Two side panels join floor, top, front frame and rear panel of a small laboratory cabinet. One piece should serve left and right. Datum: the cabinet's mid-plane, its front face and the bench.

- Outer faces 109 mm from the mid-plane.
- Front frame's rear face at depth 49; rear panel's inner face at depth 408.5.
- Floor's top at height 54; top panel's underside at 296.8.
- M3 screws enter from all four neighbours, 98 mm from the mid-plane: front and rear at heights 81.4 and 269.4; above and below at depths 78.75 and 378.75.
- A drip tray inside reaches 87 mm from the mid-plane.
- The cabinet, about 11 kg, is carried by hand and opened for service.
- The cabinet holds a 230 V supply. Its earth stud is on the rear panel; the screws bond the other panels to it, on bare metal.
- 400 panels a year.

All four neighbours are screwed on square to the panel, so it becomes a shallow tray: a web of 359.5 x 242.8 mm with a 20 mm flange along each edge. The flanges give the screws something to hold and stiffen the web. Their tips stop 89 mm from the mid-plane, 2 mm short of the drip tray.

The screw positions are symmetrical about the panel's middle. Turned round, the same piece therefore fits the other side, and one drawing covers all 400.

DC01 steel 1.2 mm thick is laser-cut and bent. It is too thin to tap well, so each flange has two 4.2 mm holes for pressed-in M3 nuts. These survive repeated opening. The corners are cut back 3.6 mm, so that neighbouring bends don't collide and nothing has to be welded. A powder coat protects the steel. It would also insulate the panel from earth, so the nuts are pressed in first and their threads plugged, and the outer faces of all four flanges are masked round the nuts. The earthed rear panel is screwed to the side panels alone, so floor, top and front frame reach earth only through them. Whichever upright flange comes to the rear, all four joints then meet on bare metal.

The model, in build123d:

```python
"""Concentrator side."""

from collections import namedtuple
from functools import cache
from itertools import product as every
from build123d import *

UP, DOWN, LEFT, RIGHT, FRONT, BACK = (0, 0, 1), (0, 0, -1), (-1, 0, 0), (1, 0, 0), (0, -1, 0), (0, 1, 0)
HERE = Location()


def seat(point, way, across=None):
    """A place whose z points along way: out of the work, for a screw."""
    return Plane(origin=point, z_dir=way, x_dir=across).location


def seats(way, xs, ys, zs):
    """A grid of seats; each coordinate is one number or several."""
    return [seat(p, way) for p in every(*(v if isinstance(v, (tuple, list)) else [v] for v in (xs, ys, zs)))]


def around(middle, width):
    return middle - width / 2, middle + width / 2


def row(middle, pitch, count):
    return [middle + pitch * (k - (count - 1) / 2) for k in range(count)]


def on(place, places):
    return [place * at for at in places]


def sunk(places, depth):
    return [at * Pos(0, 0, -depth) for at in places]


def behind(places, depth):
    """The same axes, looked at from the far side of a wall of that depth."""
    return [at * Rot(180, 0, 0) for at in sunk(places, depth)]


CLEAR = {3: 3.4, 4: 4.5, 5: 5.5, 6: 6.6}  # clearance holes
CLINCH = {3: (4.2, 6.3, 1.5), 4: (5.4, 7.9, 2), 6: (8.7, 11, 4)}  # self-clinching nuts: shank, body and height
THIN, SHEET, FLANGE = 1.2, 1.5, 20  # covers, chassis and their flanges; bends have an inner radius of one thickness
Case = namedtuple("Case", "name at w d h door_end window lamps sill lintel levels")
TALL = Case("Cabinet", Pos(-380, 15, 0), 310, 520, 650, 71.5, (-72, 367, 34, 156), 6, 128, 38, 3)
LOW = Case("Concentrator", Pos(-112, 10, 0), 218, 410, 298, 109, (-4, 140, 32, 111), 4, 80, 28, 2)
PLINTH_Z = (4, 54)
FLOOR_Z = PLINTH_Z[1]
FRAME_Y = (47.5, 49)
NUT_IN = 11


def depth_row(case):
    return row((FRAME_Y[1] + case.d - SHEET) / 2, (case.d - 110) / (case.levels - 1), case.levels)


def height_row(case):
    return row((FLOOR_Z + case.h - THIN) / 2, (case.h - 110) / (case.levels - 1), case.levels)


def side_seats(case, way):
    """The screws that go into the side panels' flanges from below, above, the front or the back."""
    xs = around(0, case.w - 2 * NUT_IN)
    if way in (UP, DOWN):
        return seats(way, xs, depth_row(case), case.h if way == UP else FLOOR_Z - SHEET)
    return seats(way, xs, FRAME_Y[0] if way == FRONT else case.d, height_row(case))


def side_nuts(case):
    return [at for way in (UP, DOWN, FRONT, BACK) for at in behind(side_seats(case, way), THIN + (THIN if way == UP else SHEET))]


def side_places(case):
    y, z = (FRAME_Y[1] + case.d - SHEET) / 2, (FLOOR_Z + case.h - THIN) / 2
    return [seat((-case.w / 2, y, z), RIGHT, BACK), seat((case.w / 2, y, z), LEFT, FRONT)]


SHELF_Z = 502
SHELF_H = FLANGE + 2
SHELF_RAIL_SCREWS = seats(BACK, around(0, TALL.w - 2 * NUT_IN), TALL.d - SHEET, SHELF_Z - SHELF_H - 13)
ON_FLOOR = (Align.CENTER, Align.CENTER, Align.MIN)


def rod(d, zs, places=(HERE,), mode=Mode.ADD):
    with Locations(*sunk(places, -zs[0])):
        Cylinder(d / 2, zs[1] - zs[0], align=ON_FLOOR, mode=mode)


def outline(plane, corners):
    """A sketch through corners (u, v), or (u, v, radius) where they are rounded."""
    with BuildSketch(plane) as sketch:
        with BuildLine():
            Polyline(*[c[:2] for c in corners], close=True)
        make_face()
        for corner in corners:
            if len(corner) > 2 and corner[2]:
                fillet(sketch.vertices().sort_by_distance(corner[:2])[0], corner[2])
    return sketch.sketch


def rectangle(plane, us, vs, radius=0):
    return outline(plane, [(us[i], vs[j], radius) for i, j in ((0, 0), (-1, 0), (-1, -1), (0, -1))])


def drill(places, d, depth, start=0):
    """Holes down from each seat, beginning start below it."""
    rod(d, (-start - depth, -start), places, Mode.SUBTRACT)


def flange(start, end, out, way, height, t):
    """A square bend along the outer corner from start to end: the sheet comes along out and goes on along way."""
    start, end, out, way = (Vector(v) for v in (start, end, out, way))
    plane = Plane(origin=start, x_dir=out, z_dir=out.cross(way))
    section = outline(plane, [(-3 * t, 0), (0, 0, 2 * t), (0, height), (-t, height), (-t, t, t), (-3 * t, t)])
    extrude(section, (end - start).length, dir=(end - start).normalized())


def tray(plane, us, vs, t, flanges):
    """A sheet whose outer face lies on the plane, with flanges {side: height, or (height, from, to)} and relieved corners."""
    back = lambda name: 3 * t * (name in flanges)
    web = {"u": (us[0] + back("-u"), us[1] - back("+u")), "v": (vs[0] + back("-v"), vs[1] - back("+v"))}
    extrude(rectangle(plane, web["u"], web["v"]), t, dir=plane.z_dir)
    for name, size in flanges.items():
        high, along_v = name[0] == "+", name[1] == "u"
        height, *span = size if isinstance(size, tuple) else (size, *web["v" if along_v else "u"])
        ends = [plane.from_local_coords((us[high], s) if along_v else (s, vs[high])) for s in span]
        flange(*ends, (plane.x_dir if along_v else plane.y_dir) * (1 if high else -1), plane.z_dir, height, t)


@cache
def case_side(case):
    """The same piece left and right, drawn lying about the middle of its outer face: x runs along the cabinet's depth, y up, z into the cabinet."""
    left = side_places(case)[0]
    with BuildPart() as panel:
        tray(Plane.XY, around(0, case.d - SHEET - FRAME_Y[1]), around(0, case.h - THIN - FLOOR_Z), THIN, dict.fromkeys(("-u", "+u", "-v", "+v"), FLANGE))
        drill(on(left.inverse(), [at for at in side_nuts(case) if at.position.X < 0]), CLINCH[3][0], THIN)
        if case is TALL:
            for place, screw in zip(side_places(case), SHELF_RAIL_SCREWS):
                drill([place.inverse() * screw], CLEAR[3], THIN)
    return panel.part


result = case_side(LOW)
```
